Between mast and satellite antenna we need a piece that lifts the antenna and lets it be turned and locked.

Below: a stainless 5/8-11 stud standing 32 mm above its lock nut. Above: the antenna's aluminium base, with a 5/8-11 hole 17 mm deep. The base must sit at least 65 mm above the nut, for a clear view and room for its lead. That lead's plug hangs from the base 33 mm off the axis; it is 14.4 mm across and reaches 31 mm down.

A branch may push the antenna aft with 60 N, 35 mm above its seat. The boat also works in salt water. Quantity is 600 a year, and there's no budget for a mould.

In salt water, stainless makes aluminium corrode, so I put plastic between them. Acetal turns cleanly from rod, holds a thread, and needs no mould.

The body is 76 mm high. It is 30 mm across at the bottom, where a branch's 60 N acts at about 111 mm: 6.7 N m, or under 3 MPa round the tapped hole. Toward the top it flares to 46 mm, to give the antenna a broad seat. It can't be much wider, as the plug's inner side is 25.8 mm from the axis; this leaves 2.8 mm.

The lower thread is 37 mm deep, so the 32 mm stud never bottoms and the lock nut can tighten against the end face at any heading. The upper stud is 15 mm long for the 17 mm hole. A 4 mm neck at its root lets the threading tool run out and the antenna seat flat. At 12.8 mm across, the neck sees about 10 MPa.

CAD program (CadQuery, mm):

```python
"""Antenna adaptor."""

import cadquery as cq

MOUNT_D = 15.88
ADAPTOR_D, ADAPTOR_TOP_D, ADAPTOR_H, ADAPTOR_FLARE, ADAPTOR_STUD, ADAPTOR_TAP = 30, 46, 76, 44, 15, 37
ADAPTOR_RELIEF, TAP_DRILL, TAP_DRILL_DEPTH = (12.8, 4), 13.5, 43


def turned(points):
    """Revolves an outline of (radius, height) about z."""
    return cq.Workplane("XZ").polyline(points).close().revolve(360, (0, 0), (0, 1))


def flare_radius():
    step = (ADAPTOR_TOP_D - ADAPTOR_D) / 2
    return (ADAPTOR_FLARE ** 2 + step ** 2) / (2 * step)


r, top = MOUNT_D / 2, ADAPTOR_H + ADAPTOR_STUD
neck, shoulder = ADAPTOR_RELIEF[0] / 2, ADAPTOR_H + ADAPTOR_RELIEF[1]
adaptor = (
    cq.Workplane("XZ")
    .moveTo(0, 0)
    .lineTo(ADAPTOR_D / 2 - 1, 0)
    .lineTo(ADAPTOR_D / 2, 1)
    .lineTo(ADAPTOR_D / 2, ADAPTOR_H - ADAPTOR_FLARE)
    .radiusArc((ADAPTOR_TOP_D / 2, ADAPTOR_H), flare_radius())
    .lineTo(neck, ADAPTOR_H)
    .lineTo(neck, shoulder)
    .lineTo(r, shoulder)
    .lineTo(r, top - 1.5)
    .lineTo(r - 1.5, top)
    .lineTo(0, top)
    .close()
    .revolve(360, (0, 0), (0, 1))
    .cut(cq.Workplane("XY").circle(r).extrude(ADAPTOR_TAP))
    .cut(turned([(0, 0), (TAP_DRILL / 2, 0), (TAP_DRILL / 2, TAP_DRILL_DEPTH), (0, TAP_DRILL_DEPTH + 0.3 * TAP_DRILL)]))
)

result = adaptor
```
